- Job: on the tail of a rover's drive motor, hold the encoder's reader and the end stop of the brake's release cable.
- Datum: the motor's axis and the rear face of its brake.
- Brake: 76 mm diameter. Three M4 screws pass through it on a 33 mm radius, 120° apart, one straight below the axis.
- Encoder ring on the shaft: 20.4 mm diameter. Its 10 mm wide band starts 5.3 mm behind the brake.
- Reader: 35 wide, 25 high, 10 deep. Its lower edge lies 10.7 mm above the axis; two M3 screws sit 28 mm apart, 27.7 mm above the axis. Reader and band must line up within 1 mm.
- Cable: parallel to the axis, 46 mm below it, with an M5 adjuster that pushes with about 25 N.
- The reader should come off without disturbing the ring.
- Dry, inside a closed body. 80 a year.

Everything this part holds lies on one plane, so a flat laser-cut plate does the job. I use 4.76 mm 5052 sheet. That thickness puts the reader within 0.5 mm of the ring's band, and gives M3 and M5 threads enough turns to be tapped straight into the plate.

The disc is 80 mm across because the reader's upper corners lie 39.8 mm from the axis. The centre hole is 22.4 mm, 1 mm clear of the ring all round, so plate and reader slide off over it together. Three 4.5 mm holes take the brake's own screws, and no others are needed.

An 11 mm wide tab reaches down to the cable. Its load is small: 25 N × 13 mm from the nearest screw, over 11 × 4.76² / 6 = 41.5 mm³, gives 8 MPa. The tab's width is set by leaving 3 mm of metal on each side of the M5 thread.

CAD program (CadQuery, mm):

```python
"""Encoder plate."""

import math
import cadquery as cq

THICK = 4.76
CLEAR = {3: 3.4, 4: 4.5, 5: 5.5, 6: 6.6, 10: 11}  # clearance holes
BRAKE_R = 33
ENCODER_D = 20.4
READER_X = 27.7
READER_PITCH = 28
ENCODER_SCREWS = [(-READER_PITCH / 2, READER_X), (READER_PITCH / 2, READER_X)]
WIRE_R = 46
TAB_W = 11
ADJUSTER = (5, 8, 8)


def circle_of(radius, count, start):
    return [(radius * math.cos(math.radians(start + k * 360 / count)), radius * math.sin(math.radians(start + k * 360 / count))) for k in range(count)]


BRAKE_SCREWS = circle_of(BRAKE_R, 3, 270)

# holds the release cable's adjuster
tab = cq.Workplane("XY").center(0, -WIRE_R / 2).slot2D(WIRE_R + TAB_W, TAB_W, 90).extrude(THICK)

plate = (
    cq.Workplane("XY")
    .circle(BRAKE_R + 7)
    .extrude(THICK)
    .union(tab)
    .faces(">Z")
    .workplane(origin=(0, 0, 0))
    .pushPoints([(0, 0)])
    .hole(ENCODER_D + 2)
    .pushPoints(BRAKE_SCREWS)
    .hole(CLEAR[4])
    .pushPoints(ENCODER_SCREWS)
    .hole(3)
    .pushPoints([(0, -WIRE_R)])
    .hole(ADJUSTER[0])
)

result = plate
```
